This is the right wall of a welded steel foot, 750 mm long, 460 wide and 238 high, that carries a tall column and its lift drive. Datum: front end x = 0, middle y = 0, underside z = 0.

It joins a 6 mm floor below, an 8 mm roof from x = 0 to 308 whose top is at z = 238, and a sheet hood on its top edge behind that. Two 12 mm cross walls, starting at x = 105 and 183, reach out to y = 225.

A removable side cover takes M5 screws at x = 22, 257, 493 and 728, at z = 22 and 216. Covers at both ends take M5 screws at y = 192, at the same heights. A fitter must reach the belt drive between x = 60 and 450, and the motor's brake between x = 530 and 700.

Allow 1,500 N on the wall from the weight above. Indoor, dusty; 200 a year.

One folded sheet does three jobs: side wall, and a 55 mm return at each end for the end covers' screws. It is laser-cut from 5 mm S235, thick enough to tap M5 straight into it, so no nuts are needed behind any cover.

Two windows 166 mm high give the access, from x = 45 to 470 and from 515 to 705, with 25 mm corner radii. Three uprights 45 mm wide remain in the wall. They carry 1,500 N on 3 x 45 x 5 = 675 mm², about 2 MPa. The strip above the long window is the weaker place, as it bends. The cross walls, welded between floor and roof, prop the roof and leave 275 mm free, from x = 195 to 470. With all 1,500 N in the middle of that, a strip 28 mm high and 5 mm thick (section modulus 653 mm³) sees 1,500 x 275 / 4 / 653 = 158 MPa, against a yield of 235 MPa. So the windows do cost strength, but enough remains. Strips of 30 mm below them and at least 28 mm above remain for the floor, the cross walls and the cover's screws.

The top edge is cut down by 8 mm as far as x = 308. The roof lies in that step and finishes flush. Behind the step, the outer top edge is broken by 0.4 mm before the coating, which follows welding. The laser leaves the windows' edges sharp, and the fitter's hands and arms pass them: they are broken by 0.4 mm too, on both faces, before the wall is welded in.

CAD program (CadQuery, mm):

```python
"""Right foot side. A wall with two service windows; its returns take the screws of the louvred covers."""

import cadquery as cq

HEAVY_SHEET = 3
THICK_PLATE = 8
EDGE_BREAK = 0.4  # on the outer top edge behind the roof, and round the windows; the wall is too large to tumble
FOOT_L = 750
FOOT_W = 460
FOOT_H = 238
FOOT_FLOOR_T = 6
FOOT_WALL = 5
FOOT_RETURN = 55
FOOT_WINDOWS, WINDOW_H, WINDOW_R = ((45, 470), (515, 705)), 166, 25
COVER_SCREW_INSET = 22
END_COVER_SCREW_Y = 192
COLUMN_REAR = 305

ROOF_END = COLUMN_REAR + HEAVY_SHEET
COVER_SCREW_Z = (COVER_SCREW_INSET, FOOT_H - COVER_SCREW_INSET)
SIDE_COVER_SPOTS = [(COVER_SCREW_INSET + k * (FOOT_L - 2 * COVER_SCREW_INSET) / 3, z) for k in range(4) for z in COVER_SCREW_Z]

outer, inner = FOOT_W / 2, FOOT_W / 2 - FOOT_RETURN
height = FOOT_H - FOOT_FLOOR_T

# the bent sheet: outside of the bends, less the inside
hollow = (
    cq.Workplane("XY", origin=(FOOT_WALL, inner, FOOT_FLOOR_T))
    .box(FOOT_L - 2 * FOOT_WALL, FOOT_RETURN - FOOT_WALL, height, centered=False)
    .edges("|Z and >Y")
    .fillet(FOOT_WALL)
)
wall = (
    cq.Workplane("XY", origin=(0, inner, FOOT_FLOOR_T))
    .box(FOOT_L, FOOT_RETURN, height, centered=False)
    .edges("|Z and >Y")
    .fillet(2 * FOOT_WALL)
    .faces(">Z")
    .edges("not <Y")
    .chamfer(EDGE_BREAK)
    .cut(hollow)
)

# seat of the roof
wall = wall.cut(
    cq.Workplane("XY", origin=(0, 0, FOOT_H - THICK_PLATE))
    .box(ROOF_END, FOOT_W, THICK_PLATE, centered=(False, True, False))
)

for start, end in FOOT_WINDOWS:
    wall = wall.cut(
        cq.Workplane("XZ", origin=(0, outer, 0))
        .center((start + end) / 2, FOOT_H / 2)
        .rect(end - start, WINDOW_H)
        .extrude(FOOT_WALL)
        .edges("|Y")
        .fillet(WINDOW_R)
    )

# on both faces, for the fitter's arms
window_zone = cq.selectors.BoxSelector(
    (FOOT_WINDOWS[0][0] - 1, outer - FOOT_WALL - 1, (FOOT_H - WINDOW_H) / 2 - 1),
    (FOOT_WINDOWS[-1][1] + 1, outer + 1, (FOOT_H + WINDOW_H) / 2 + 1),
    boundingbox=True,
)
wall = wall.edges(window_zone).edges("not |Y").chamfer(EDGE_BREAK)

side_holes = cq.Workplane("XZ", origin=(0, outer, 0)).pushPoints(SIDE_COVER_SPOTS).circle(5 / 2).extrude(FOOT_WALL)
end_holes = cq.Workplane("YZ").pushPoints([(END_COVER_SCREW_Y, z) for z in COVER_SCREW_Z]).circle(5 / 2).extrude(FOOT_L)

result = wall.cut(side_holes).cut(end_holes)
```
